A welded pedestal carries a granite table on threaded jacks and stands on threaded feet. This part gives each of those screws its thread.

- Sits on the wall of a steel tube 76.2 mm wide with 8 mm outer corner radii. The wall has a 22 mm clearance hole on the screw's axis.
- Takes an M20 coarse screw, which passes right through into the tube.
- Carries up to 22 kN along the screw, pressing the part against the tube.
- Under the frame, at most 26 mm is free between the tube and the foot's lock nut.
- Must be permanently joined to the tube, which is coated afterwards.
- 540 a year.

The tube wall is only a few millimetres thick, too thin for an M20 thread under 22 kN, so the thread needs a block of its own. I saw it from flat bar in S235, which welds to the tube without special care.

The tube's flat is 76.2 − 2 x 8 = 60.2 mm wide. A 57.15 mm square stays on it with 1.5 mm to spare on each side, so the whole underside bears and a fillet weld can run round it.

The bar is 22.225 mm thick. That gives slightly more thread than the screw's diameter and stays inside the 26 mm left by the lock nut. The screw itself sees 22,000 N / 245 mm² = 90 MPa.

The thread runs right through the centre, over the tube's clearance hole. One plain shape serves above and below the frame, so nobody can fit the wrong one.

The part in CadQuery (millimetres):

```python
"""Jack plate."""

import cadquery as cq

JACK_PLATE = 57.15
JACK_PLATE_T = 22.225
JACK_M = 20

result = (
    cq.Workplane("XY")
    .rect(JACK_PLATE, JACK_PLATE)
    .circle(JACK_M / 2)
    .extrude(JACK_PLATE_T)
)
```
